This is the wiper at each end of a linear carriage: it keeps chips out and grease in as the 15 mm rail slides through at up to 2 m/s, and it has to follow the rail's top, its 45 degree flanks and its four ball grooves of 1.635 mm radius. It is built on a given 0.8 mm steel plate with four 2 mm holes, lying 0.5 mm inside the outline of the plastic cap behind it and about 1.2 mm clear of the rail. From the carriage's underside and centre plane, 4 mm screw heads seat on the steel 7.9 up and 11.5 out, a 5.6 mm grease plug head, or at the carriage's other end the 5.5 mm collar of a grease nipple, seats on it 15.7 up on the centre, and a rubber strip on each side presses 0.15 mm into the back of this part, from 0.1 to 1 up and 7.3 to 10.1 out. Each year takes 600,000, in grease, from -10 to +70 C.

Nitrile rubber stands the grease, and I vulcanise it over the steel plate so that the two are one part. It is 1.6 mm thick, covers the plate's front and edges, and keys through the four holes.

The lip stands out 1.2 mm from the face and leans outward, so chips are pushed away. It follows the whole rail outline, grooves included, with 0.2 mm of squeeze on a land 0.6 mm long. Above the rail's foot it is relieved behind the land, so that only the tip rubs there and drag stays low.

That relief would leave a leak beside the rail's foot. A heel 0.8 mm thick behind each end of the lip closes it and gives the side strips something to press on.

Screws, plug and nipple must seat on steel, because rubber would creep and loosen them. The mould closes on bare plate there, with openings of 5 mm for the screws and 6.2 mm for the plug or nipple.

The model, in build123d:

```python
"""End seal."""

from math import cos, radians, sin, tan
from build123d import *

RAIL_W, RAIL_H, BED_GAP = 15, 15, 4.3
RAIL_TOP = RAIL_H - BED_GAP
RAIL_LAND, RAIL_SHOULDER, WAIST_R = 1.8, 0.7, 2  # 45 degree flanks run from land and shoulder into a waist of 10.4
BALL_D, GROOVE_R, CONTACT_ANGLE = 3.175, 1.635, 45  # balls a few microns oversize give the preload; they are drawn nominal
ROW_X, ROW_Y, ROW_MID = 7.4, 2.5, 7.9  # the loaded rows lie ROW_Y above and below ROW_MID
SCREW_X = 11.5
SCREW_CLEAR = 2.2
CAP_W = 33
CAP_BOTTOM = 0.7
CAP_TOP = 19.4
CAP_CHAMFER = 1
CAP_FOOT_CHAMFER = 0.8
FIT = 0.1
PORT_Y = 15.7
STRIP_Y = 0.1
SEAL_T, SEAL_INSET, LIP_H, LIP_ROOT, LIP_TIP = 1.6, 0.1, 1.2, 1.7, 0.5
SCREW_SEAT_D, PLUG_SEAT_D, SEAL_CORNER_R, SEAL_EDGE_R = 5, 6.2, 0.8, 0.3
LIP_SQUEEZE, LIP_RELIEF, LIP_LAND = 0.2, 0.7, 0.6
HEEL_T, HEEL_TOP = 0.8, 1.3  # a heel behind each end of the lip meets the bottom seal and shuts the lip's relief
CARRIER_T, CARRIER_INSET, CARRIER_GAP, CARRIER_R, PORT_CLEAR = 0.8, 0.5, 1.2, 0.5, 4.2
KEY_PLACES, MARK_D, MARK_DEPTH = ((13, 3.5), (11.5, 13.5)), 1.2, 0.15  # shallow marks in the face
KEY_D = 2  # under each mark the rubber keys through a hole
RAIL_SIDE, WAIST_Y = RAIL_W / 2, (RAIL_SHOULDER + ROW_MID - RAIL_LAND / 2) / 2
GROOVE_SHIFT = GROOVE_R - BALL_D / 2  # a groove's centre lies this far from the ball's, along the contact line
SCREWS = [(s * SCREW_X, ROW_MID) for s in (1, -1)]
KEYS = [(s * x, y) for s in (1, -1) for x, y in KEY_PLACES]
ON_FLOOR = (Align.CENTER, Align.MIN)


def rows(shift=0):
    """Centres of the four loaded rows, moved outward along their contact lines."""
    x, y = ROW_X + shift * cos(radians(CONTACT_ANGLE)), ROW_Y + shift * sin(radians(CONTACT_ANGLE))
    return [(sx * x, ROW_MID + sy * y) for sx in (1, -1) for sy in (1, -1)]


def symmetric(half):
    """A closed outline from the corners of its right half, which run upward."""
    return [*half, *[(-x, y) for x, y in reversed(half)]]


def rail_corners(gap):
    """Corners of the rail's section without its grooves, grown by gap."""
    side, top, mitre = RAIL_SIDE + gap, RAIL_TOP + gap, gap * tan(radians(22.5))
    shoulder, under, over = RAIL_SHOULDER + mitre, ROW_MID - RAIL_LAND / 2 - mitre, ROW_MID + RAIL_LAND / 2 + mitre
    return symmetric([(side, -BED_GAP), (side, shoulder), (side - (under - shoulder) / 2, WAIST_Y),
                      (side, under), (side, over), (side - top + over, top)])


def rail_hull(gap):
    with BuildSketch(mode=Mode.PRIVATE) as hull:
        Polygon(*rail_corners(gap), align=None)
        fillet(hull.vertices().filter_by_position(Axis.Y, WAIST_Y - FIT, WAIST_Y + FIT), WAIST_R - gap)
    return hull.sketch


def cap_outline(inset):
    """Corners of the cap's outline, shrunk by inset."""
    x, y0, y1 = CAP_W / 2 - inset, CAP_BOTTOM + inset, CAP_TOP - inset
    return symmetric([(x - CAP_FOOT_CHAMFER, y0), (x, y0 + CAP_FOOT_CHAMFER), (x, y1 - CAP_CHAMFER), (x - CAP_CHAMFER, y1)])


def make_seal_carrier():
    """The steel plate inside the end seal, bare under the screw heads."""
    with BuildPart() as carrier:
        with BuildSketch() as plate:
            Polygon(*cap_outline(CARRIER_INSET), align=None)
            Polygon(*rail_corners(CARRIER_GAP), align=None, mode=Mode.SUBTRACT)
            fillet(plate.vertices(), CARRIER_R)
        extrude(amount=CARRIER_T)
        with Locations(*SCREWS):
            Hole(SCREW_CLEAR / 2)
        with Locations((0, PORT_Y)):
            Hole(PORT_CLEAR / 2)
        with Locations(*KEYS):
            Hole(KEY_D / 2)
    return carrier.part


def seal_opening():
    """The rail's section less the lip's squeeze, relieved behind the lip down to the heels."""
    with BuildPart() as opening:
        for z, gap in ((0, LIP_RELIEF), (SEAL_T + LIP_H - LIP_LAND, 0)):
            with BuildSketch(Plane.XY.offset(z)):
                add(rail_hull(gap))
        loft(ruled=True)
        split(bisect_by=Plane.ZX.offset(HEEL_TOP))
        with BuildSketch():
            add(rail_hull(-LIP_SQUEEZE))
            with Locations(*rows(GROOVE_SHIFT)):
                Circle(GROOVE_R + LIP_SQUEEZE, mode=Mode.SUBTRACT)
        extrude(amount=SEAL_T + LIP_H)
    return opening.part


with BuildPart() as seal:
    with BuildSketch() as plate:
        Polygon(*cap_outline(SEAL_INSET), align=None)
        fillet(plate.vertices(), SEAL_CORNER_R)
    extrude(amount=SEAL_T)
    fillet(seal.edges().group_by(Axis.Z)[-1], SEAL_EDGE_R)
    # The lip leans outward from the face, all round the rail
    for z, gap in ((0, LIP_ROOT), (SEAL_T, LIP_ROOT), (SEAL_T + LIP_H, LIP_TIP)):
        with BuildSketch(Plane.XY.offset(z)):
            add(rail_hull(gap))
    loft(ruled=True)
    split(bisect_by=Plane.ZX.offset(CAP_BOTTOM + SEAL_INSET))
    with BuildSketch():
        with Locations((0, STRIP_Y)):
            Rectangle(RAIL_W + 2 * LIP_ROOT, HEEL_TOP, align=ON_FLOOR)
    extrude(amount=HEEL_T)
    add(seal_opening(), mode=Mode.SUBTRACT)
    add(make_seal_carrier(), mode=Mode.SUBTRACT)
    # Screws, plug and nipple seat on the bare carrier
    with Locations(*SCREWS):
        Hole(SCREW_SEAT_D / 2, CARRIER_T + SEAL_T + LIP_H)
    with Locations((0, PORT_Y)):
        Hole(PLUG_SEAT_D / 2, CARRIER_T + SEAL_T + LIP_H)
    with Locations(*[(x, y, SEAL_T) for x, y in KEYS]):
        Hole(MARK_D / 2, MARK_DEPTH)

result = seal.part
```
